The hand joins a robot's wrist to a wafer fork and houses the harness between them. Datum: the wrist's axis on the hand's underside; x forward, y to the right, seen from above.

- Wrist: pilot 44 × 3, hollow inside, six M4 screws on a 52 circle, the first 30° from x. The hand must clamp at any angle within one belt tooth, 8.2°.
- Fork: centred on y 74, top at the datum's height under a 0.5 mm levelling shim. Its rear edge is at x 169; M4 screws at x 175 and 186, 40 apart. Its cylinder starts at x 206.
- Inside: a 26 × 32 circuit board with two M3 screws at x 125, 23 apart; a 3.6 mm harness held by two M3 clips; access from above.
- Load: 20 N at x 440.5, y 74.
- Passing parts: 26 mm above and 7 mm below the datum.
- Clean room, wiped with alcohol; 300 a year.

The hand must be stiff, hollow and low. I mill a tray from solid 6061-T6, 18 mm high with a 5 mm floor, and close it with a 2 mm lid, for 20 mm in all. It is polished and anodised for wiping.

From a round of 40 mm radius at the wrist it slants at 45° into a neck 66 mm wide, ending at x 192. The channel is 42 mm wide as far as the board, then 24 mm toward the fork. In the wide part the payload bends the neck with up to 20 × 343 N mm, only about 4 MPa, so stiffness governs.

Six arc slots of 13° round the 44 mm bore cover more than a tooth. A 0.5 mm step takes the shim. The front fork screws pull about 140 N each, in threads 10 mm deep. Two bosses, 12 mm above the underside, carry the clips, and six M3 threads the lid.

CAD program (FreeCAD, mm):

```python
"""Lower hand. Its neck points to -x here, so the brief's x has the opposite sign; y and the height are the same."""

import math
import FreeCAD as App
import Part
from FreeCAD import Vector

CLEARANCE = {2: 2.4, 3: 3.4, 4: 4.5, 5: 5.5, 8: 9}
ARM_CLIP_REACH = 8
SHOULDER_Y = 74
LID_T = 2
FLOOR = 5
SLEEVE_CIRCLE = 52
SLEEVE_PILOT = 44
SLEEVE_TRIM = 13  # degrees, more than a tooth: the wrist's sleeve turns so far in the hand's slots to set the belt's phase; six screws then hold 47 N m against 17
CLIP_BOSS_D = 9
HAND_R = 40
HAND_T = 20
NECK_END, NECK_HALF, NECK_SCREW = -192, 33, (16, 26)
LOWER_SLANT = 135
HAND_POCKET_R = 31
CHANNEL_W = 24
BAY_W = 42
BAY_END = -145
HAND_CLIP_Z = 12
WRIST_CLIP_R = 50
LOWER_CLIP_X = -95
HAND_BOSS_R = 10
SHIM_SIZE, SHIM_T = (23, 60), 0.5
HAND_BOARD_X = 60
HAND_BOARD_SCREWS = [(7, -11.5), (7, 11.5)]
FORK_SCREWS = [(x, y) for x in (6, 17) for y in (-20, 20)]
UP = Vector(0, 0, 1)


def polar(r, angle, at=Vector(0, 0, 0)):
    return at + Vector(r * math.cos(math.radians(angle)), r * math.sin(math.radians(angle)), 0)


def slanted(angle, along, across):
    return polar(across, angle + 90, polar(along, angle))


def drill(places, d, z0, z1):
    """Holes at each place; a tapped one has its thread's size."""
    return [Part.makeCylinder(d / 2, z1 - z0, Vector(p[0], p[1], z0)) for p in places]


def prism(curves, z0, z1):
    face = Part.Face(Part.Wire([c.toShape() for c in curves]))
    face.translate(UP * z0)
    return face.extrude(UP * (z1 - z0))


def upright_edges(shape, points):
    """The vertical edges that stand at the points."""
    return [e for e in shape.Edges
            if any(all(math.hypot(v.X - p.x, v.Y - p.y) < 0.01 for v in e.Vertexes) for p in points)]


def arc_slot(d, middle, swing, width):
    """A slot along a circle, so many degrees from centre to centre."""
    r, h = d / 2, width / 2
    a, b = middle - swing / 2, middle + swing / 2
    return [
        Part.Arc(polar(r + h, a), polar(r + h, middle), polar(r + h, b)),
        Part.Arc(polar(r + h, b), polar(h, b + 90, polar(r, b)), polar(r - h, b)),
        Part.Arc(polar(r - h, b), polar(r - h, middle), polar(r - h, a)),
        Part.Arc(polar(r - h, a), polar(h, a - 90, polar(r, a)), polar(r + h, a)),
    ]


def channel(width, a, b):
    """A way with round ends, from a to b."""
    angle = math.degrees(math.atan2(b.y - a.y, b.x - a.x))
    end, side = polar(width / 2, angle), polar(width / 2, angle + 90)
    return [
        Part.LineSegment(a - side, b - side),
        Part.Arc(b - side, b + end, b + side),
        Part.LineSegment(b + side, a + side),
        Part.Arc(a + side, a - end, a - side),
    ]


SIDES = (-1, 1)
SLEEVE_ANGLES = range(30, 360, 60)  # the middles of the slots, over the wrist's screws
LOWER_LID_SCREWS = [slanted(LOWER_SLANT, 0, s * 35) for s in SIDES] + [(-63, 98), (-102, 48)] + [(NECK_END + NECK_SCREW[0], SHOULDER_Y + s * NECK_SCREW[1]) for s in SIDES]


def arm_clip(at, angle):
    """The seat of a clip, on the right of a harness that passes a point at that angle."""
    return App.Placement(at, App.Rotation(UP, angle + 90)) * App.Placement(Vector(-ARM_CLIP_REACH, 0, 0), App.Rotation())


LOWER_CLIPS = [arm_clip(polar(WRIST_CLIP_R, LOWER_SLANT), LOWER_SLANT), arm_clip(Vector(LOWER_CLIP_X, SHOULDER_Y, 0), 180)]


def sleeve_seat():
    """The sleeve turns on its pilot, with its screws in slots, until its grooves meet the belt's teeth."""
    pilot = Part.makeCylinder(SLEEVE_PILOT / 2, FLOOR)
    return [pilot] + [prism(arc_slot(SLEEVE_CIRCLE, angle, SLEEVE_TRIM, CLEARANCE[4]), 0, FLOOR) for angle in SLEEVE_ANGLES]


def slant_x(angle, across, y):
    """Where the line that runs at the angle, so far to the left of the wrist, reaches y."""
    start = slanted(angle, 0, across)
    return start.x + (y - start.y) / math.tan(math.radians(angle))


def lower_hand_body(height):
    """Round about the wrist, leaving it at the slant, then along the neck."""
    near, far = SHOULDER_Y - NECK_HALF, SHOULDER_Y + NECK_HALF
    outer = Vector(slant_x(LOWER_SLANT, -HAND_R, far), far, 0)
    inner = Vector(slant_x(LOWER_SLANT, HAND_R, near), near, 0)
    right, left = slanted(LOWER_SLANT, 0, -HAND_R), slanted(LOWER_SLANT, 0, HAND_R)
    points = [right, outer, Vector(NECK_END, far, 0), Vector(NECK_END, near, 0), inner, left]
    curves = [Part.LineSegment(a, b) for a, b in zip(points, points[1:])]
    curves.append(Part.Arc(left, slanted(LOWER_SLANT, -HAND_R, 0), right))
    body = prism(curves, 0, height)
    body = body.makeFillet(30, upright_edges(body, [outer]))
    return body.makeFillet(10, upright_edges(body, [inner]))


def bay_outline():
    """The wide channel from the wrist, round the bend and along the neck."""
    r = BAY_W / 2
    bend = Vector(slant_x(LOWER_SLANT, 0, SHOULDER_Y), SHOULDER_Y, 0)
    end = Vector(BAY_END, SHOULDER_Y, 0)
    right, left = slanted(LOWER_SLANT, 0, -r), slanted(LOWER_SLANT, 0, r)
    inner = Vector(slant_x(LOWER_SLANT, r, SHOULDER_Y - r), SHOULDER_Y - r, 0)
    start = LOWER_SLANT - 90
    return [
        Part.Arc(left, slanted(LOWER_SLANT, -r, 0), right),
        Part.LineSegment(right, polar(r, start, bend)),
        Part.Arc(polar(r, start, bend), polar(r, (start + 90) / 2, bend), polar(r, 90, bend)),
        Part.LineSegment(polar(r, 90, bend), polar(r, 90, end)),
        Part.Arc(polar(r, 90, end), polar(r, 180, end), polar(r, 270, end)),
        Part.LineSegment(polar(r, 270, end), inner),
        Part.LineSegment(inner, left),
    ]


def bay(clips, rim):
    """The wide channel, round the bosses that stand out from its wall for the harness's clips."""
    upper = prism(bay_outline(), HAND_CLIP_Z, rim)
    lower = prism(bay_outline(), FLOOR, HAND_CLIP_Z)
    wall = ARM_CLIP_REACH - BAY_W / 2
    feet = []
    for seat in clips:
        boss = channel(CLIP_BOSS_D, seat.Base, seat.multVec(Vector(-BAY_W / 2, 0, 0)))
        lower = lower.cut(prism(boss, FLOOR - 1, HAND_CLIP_Z + 1))
        feet += [seat.multVec(Vector(wall, s * CLIP_BOSS_D / 2, 0)) for s in SIDES]
    lower = lower.makeFillet(HAND_BOSS_R, upright_edges(lower, feet))
    return [upper, lower] + drill([seat.Base for seat in clips], 3, HAND_CLIP_Z - 8, HAND_CLIP_Z)


def fork_seat(y):
    """A step for the shim under the neck's end, and the threads of fork and board."""
    step = Part.makeBox(SHIM_SIZE[0] + 1, 4 * NECK_HALF, SHIM_T, Vector(NECK_END, y - 2 * NECK_HALF, 0))
    fork = drill([(NECK_END + a, y + b) for a, b in FORK_SCREWS], 4, SHIM_T, SHIM_T + 10)
    board = drill([(NECK_END + HAND_BOARD_X + a, y + b) for a, b in HAND_BOARD_SCREWS], 3, 0, FLOOR)
    return [step] + fork + board


def make_lower_hand():
    rim = HAND_T - LID_T
    body = lower_hand_body(rim)
    cuts = drill(LOWER_LID_SCREWS, 3, rim - 9, rim)
    # the inside
    cuts.append(Part.makeCylinder(HAND_POCKET_R, rim - FLOOR, Vector(0, 0, FLOOR)))
    cuts += bay(LOWER_CLIPS, rim)
    cuts.append(prism(channel(CHANNEL_W, Vector(BAY_END, SHOULDER_Y, 0), Vector(NECK_END, SHOULDER_Y, 0)), FLOOR, rim))
    cuts += sleeve_seat()
    cuts += fork_seat(SHOULDER_Y)
    for tool in cuts:
        body = body.cut(tool)
    return body.removeSplitter()


result = make_lower_hand()
Part.show(result)
```
